- Holds a pair of angular contact bearings in the lower end of a screw drive, and takes the drive's pull.
- Datum: screw axis and the flat end face of the drive's body, 96 mm square.
- Bearings: 32 mm outside, 12 mm bore, outer rings level with that face. Inner rings, up to 18.4 mm across, turn with the 16 mm screw.
- The body is solid aluminium round the bearings and can be tapped.
- A ball nut of 32 mm diameter comes to 10 mm from the face.
- Load: 5,650 N at peak, away from the body, at each hard stride.
- Two a year, in a dry laboratory.

The nut leaves 10 mm, so the cover must be thin and still hold 5,650 N. I choose 6 mm of steel, with 4 mm left to the nut. The screw heads stand outside the nut's diameter.

Four M5 screws sit at ±17 mm, 24 mm from the axis, and the outer ring pushes at about 14.5 mm. The cover bends most across its bore, midway between the screws. On each side of that line two screws hold 2,825 N at 17 mm, and half the ring pushes at 14.5 x 2 / pi = 9.2 mm: 2,825 N x 7.8 mm = 22,000 N mm. The bore leaves 48 - 26 = 22 mm of width there, so 22 x 6 x 6 / 6 = 132 mm3, and 22,000 / 132 = 167 MPa. S235 yields at 235 MPa, so it carries that, and it gives a third as much as aluminium would, which keeps the bearings seated.

A 26 mm hole clears the inner rings and leaves a 3 mm land on the outer ones. Shims under the cover take up the rings' width. A 48 mm square with 6 mm corners holds it all; it is cut by laser, its screw holes are drilled in a jig, and it is tumbled and blackened.

The model, in build123d:

```python
"""Bearing cover."""

from typing import NamedTuple
from build123d import *

UP = (0, 0, 1)
PITCH = {3: 0.5, 4: 0.7, 5: 0.8, 6: 1, 8: 1.25, 10: 1.5, 12: 1.75}  # ISO 261 coarse threads
CORE = {3: 2.5, 4: 3.3, 5: 4.2, 6: 5, 8: 6.8, 10: 8.5, 12: 10.2}


class Holes(NamedTuple):
    """Equal holes that start at the given points and run along way."""
    at: list
    way: tuple
    d: float
    depth: float
    kind: str = "plain"  # plain, tap or ream
    blind: bool = False
    head: tuple = ()  # counterbore: diameter, depth
    sink: float = 0  # countersink diameter
    fine: float = 0  # pitch of a fine thread

    @property
    def pitch(self):
        return self.fine or PITCH[self.d]

    @property
    def core(self):
        return self.d - self.fine if self.fine else CORE[self.d]


def grid(xs, ys, z):
    return [(x, y, z) for x in xs for y in ys]


def both(v):
    return -v, v


DRIVE_SHOULDER = 26
DRIVE_COVER_W = 48
DRIVE_COVER_T = 6
DRIVE_COVER_R = 6
DRIVE_COVER_GAUGE = 17
DRIVE_COVER_SCREWS = Holes(grid(both(DRIVE_COVER_GAUGE), both(DRIVE_COVER_GAUGE), 0), UP, 5.5, DRIVE_COVER_T)
HIGH = (Align.CENTER, Align.CENTER, Align.MAX)


def mouths(holes, inward=0):
    """A place at the mouth of each hole, with z pointing out of it."""
    way = Vector(holes.way)
    return [Plane(Vector(p) + way * inward, z_dir=-way).location for p in holes.at]


def drill(*sets):
    for holes in sets:
        with Locations(*mouths(holes, -1)):
            past = 1 if holes.blind else 1.5
            Cylinder(holes.d / 2, holes.depth + past, align=HIGH, mode=Mode.SUBTRACT)
            if holes.blind and holes.kind == "tap":
                Cylinder(holes.core / 2, holes.depth + 1 + 2 * holes.pitch, align=HIGH, mode=Mode.SUBTRACT)
            if holes.blind and holes.kind == "ream":
                Cylinder(holes.d / 2 - 0.1, holes.depth + 1.6, align=HIGH, mode=Mode.SUBTRACT)
            if holes.head:
                Cylinder(holes.head[0] / 2, holes.head[1] + 1, align=HIGH, mode=Mode.SUBTRACT)
            if holes.sink:
                Cone(1, holes.sink / 2 + 1, holes.sink / 2, align=HIGH, mode=Mode.SUBTRACT)


def plate(length, width, thickness, radius, *holes):
    with BuildPart() as piece:
        with BuildSketch():
            RectangleRounded(length, width, radius)
        extrude(amount=thickness)
        drill(*holes)
    return piece.part


result = plate(DRIVE_COVER_W, DRIVE_COVER_W, DRIVE_COVER_T, DRIVE_COVER_R, DRIVE_COVER_SCREWS, Holes([(0, 0, 0)], UP, DRIVE_SHOULDER, DRIVE_COVER_T))
```
